Please design the shaft that carries and turns the robot's head. Heights are from the frame's top plate, upper face.

Two 25 mm bore bearings hold it, from 2 to 9 mm and from 40 to 47 mm; the head's weight of about 2 kg rests on the upper one. Under the plate, from −23 to −13 mm, sits the drive gear: 25.1 mm bore, 4 mm key facing forward, put on from below and kept from dropping. A loose sleeve between it and the lower bearing keeps it from rising, and a pin in it is the head's stop. On top, the head's sheet floor lies at 88 mm, with a 24.3 mm centre hole and four M4 screws from above on a 35 mm circle, at 45° to straight ahead.

The head's leads pass through the middle. The largest plug is 12 by 7 mm; later an 8 by 5 mm plug must pass beside a 5 mm cable.

Worst loads: 57 N sideways at 266 mm, and 8 N m when someone twists the head against its stop. 150 a year.

The leads set the bore. The big plug measures 14 mm across its corners, and the small one with the cable beside it no more, so 18 mm passes both with room.

Outside, 25 mm fits bearings and gear alike, and everything slides on from below up to a 28 mm shank, whose shoulder rests on the upper bearing. The sideways push bends the shaft there by 12.7 N m. On 1,120 mm³ that is 11 MPa, so 6061 aluminium is ample, and it is turned from bar.

The key seat is 8 mm long and 2.2 mm deep, which leaves 1.3 mm over the bore. Twisting with 8 N m puts 640 N on the key, about 80 MPa on the 4 mm of straight side between the seat's round ends. A 23.9 mm groove just under the gear takes a circlip.

The top flange, 46 by 7 mm, has four M4 threads right through. They clear the shank by 1.5 mm. A 24 mm pilot centres the head's floor.

The model, in CadQuery:

```python
"""Neck shaft, hollow for the head's cables. Heights are from the floor the robot stands on: the top plate's upper face is at 1234. Forward is -Y."""

import cadquery as cq

LEAD_IN = 0.5
NECK_BEARING = (25, 37, 7)
BEARING_Z = (1236, 1274)
SHAFT_CLIP = (23.9, 1.2, 1.3)
SHAFT_Z, SHAFT_BORE, SHAFT_SHANK, SHAFT_FLANGE, SHAFT_PILOT, HEAD_PCD = 1206, 18, 28, (46, 7), (24, 1.2), 35
GEAR_Z = 1211
GEAR_W = 10
KEY = 4
KEY_L = 8
KEY_SEAT = 2.2
HEAD_Z = 1437
HEAD_FLOOR = -115

SHAFT_TOP = HEAD_Z + HEAD_FLOOR
SHAFT_SHOULDER = BEARING_Z[1] + NECK_BEARING[2]
SHAFT_GROOVE = GEAR_Z - SHAFT_CLIP[2] - 0.1
KEY_Z = GEAR_Z + GEAR_W / 2 + 0.5

flange = SHAFT_TOP - SHAFT_FLANGE[1]
shaft = cq.Workplane("XY")
for d, low, high in ((NECK_BEARING[0], SHAFT_Z, SHAFT_GROOVE), (SHAFT_CLIP[0], SHAFT_GROOVE, SHAFT_GROOVE + SHAFT_CLIP[2]), (NECK_BEARING[0], SHAFT_GROOVE + SHAFT_CLIP[2], SHAFT_SHOULDER),
                     (SHAFT_SHANK, SHAFT_SHOULDER, flange), (SHAFT_FLANGE[0], flange, SHAFT_TOP), (SHAFT_PILOT[0], SHAFT_TOP, SHAFT_TOP + SHAFT_PILOT[1])):
    shaft = shaft.union(cq.Workplane("XY", origin=(0, 0, low)).circle(d / 2).extrude(high - low))

bore = cq.Workplane("XY", origin=(0, 0, SHAFT_Z)).circle(SHAFT_BORE / 2).extrude(2 * (SHAFT_TOP - SHAFT_Z))
shaft = shaft.cut(bore).faces("<Z or >Z").edges().chamfer(LEAD_IN)

key_seat = (
    cq.Workplane("XZ", origin=(0, KEY_SEAT - NECK_BEARING[0] / 2, KEY_Z))
    .slot2D(KEY_L, KEY, 90)
    .extrude(KEY)
)
head_holes = (
    cq.Workplane("XY", origin=(0, 0, flange))
    .polarArray(HEAD_PCD / 2, 45, 360, 4)
    .circle(4 / 2)  # M4
    .extrude(SHAFT_FLANGE[1])
)

result = shaft.cut(key_seat).cut(head_holes)
```
